- Lower half of the air adapter that comes down on a filter cassette in an air sampler; 300 a year.
- Datum: underside of the sliding plate that carries it; z up, in mm.
- The plate is 12 thick with a 64.1 hole.
- Above the plate sits the upper half, 70 across, with a 62.9 bore round the O-ring up to z 16, an M62 x 1.5 internal thread from there to z 27, a 63 relief to z 30 and a 58 bore beyond. The two halves must grip the plate between them. An O-ring of 60.05 x 1.78 seals them at the plate's top.
- Below, the cassette is 58 across with a 40 opening; its flat top lies at z −10 when closed.
- The cassette presses up with about 165 N and must seal each time.
- Sampled air passes down through it; no steps should catch dust.

Everything here is round, so I turn it from 6061 bar and anodise it. A collar 70 mm across and 10 mm high takes the cassette's push and bears under the plate. A neck 63.9 mm across passes the hole and stops 0.2 mm below the plate's top, so the upper half tightens on the plate and not on the neck. Above it a relief takes the O-ring, and the M62 thread follows.

Inside, the bore narrows from 58 to 40 mm over 29.5 mm, about 17 degrees a side, and then runs straight to the cassette's own opening. Its mouth is as wide as the upper half's bore, and lies in a lip 60 mm across that runs on above the thread to z 29.5. A nose that ended with the thread at z 26, with a 54 mm mouth, would leave a 2 mm ledge where dust can settle, and above it a 4 mm gap into the upper half's thread relief. The lip passes the internal thread, which is about 60.4 mm inside, and stops 0.5 mm below the upper half's shoulder, so the halves still tighten on the plate.

The seal is a groove in the lower face, 49.6 to 56.4 mm across, which stays inside the cassette's flat. It is 2.1 mm deep, so a 2.62 mm ring is squeezed 20%. The force is only 165 N over 166 mm of ring, 1 N/mm, so the ring must be soft silicone.

CAD program (CadQuery, mm):

```python
"""Lower housing."""

import cadquery as cq

TUBE_D = 70
JOINT_D = 62
JOINT_L = 14
BORE_D = 58  # the upper half's bore, which the mouth meets
LIP_Z = 29.5  # top of the lip above the thread, 0.5 below the upper half's shoulder
RELIEF = 2.5
PLATE_T = 12
LOWER_Z = 246
UPPER_Z = 312
HOLDER_H = 39
SEAT = 5
CASSETTE_H = 10
OPEN_D = 40
CASSETTE_Z = LOWER_Z + PLATE_T + HOLDER_H - SEAT
COLLAR = UPPER_Z - CASSETTE_Z - CASSETTE_H
GLAND = (49.6, 56.4, 2.1)  # inside, outside and depth of a face groove; the AS568-135 ring is stretched into it


def male(z, way):
    """M62 x 1.5 nose from its shoulder to its end; an AS568-036 ring lies in the relief."""
    r = JOINT_D / 2
    return [(r - 1, z), (r - 1, z + RELIEF * way), (r, z + RELIEF * way), (r, z + (JOINT_L - 1) * way), (r - 1, z + JOINT_L * way)]


def lower_housing_blank():
    r, neck = TUBE_D / 2, JOINT_D / 2 + 0.95
    outline = [(OPEN_D / 2, -COLLAR), (r - 0.5, -COLLAR), (r, 0.5 - COLLAR), (r, 0), (neck, 0), (neck, PLATE_T - 0.2), (JOINT_D / 2 - 1, PLATE_T - 0.2),
               *male(PLATE_T, 1)[1:], (JOINT_D / 2 - 1, LIP_Z), (BORE_D / 2, LIP_Z), (OPEN_D / 2, 0)]
    return cq.Workplane("XZ").polyline(outline).close().revolve(360, (0, 0, 0), (0, 1, 0))


groove = (
    cq.Workplane("XY", origin=(0, 0, -COLLAR))
    .circle(GLAND[1] / 2)
    .circle(GLAND[0] / 2)
    .extrude(GLAND[2])
)

result = lower_housing_blank().cut(groove)
```
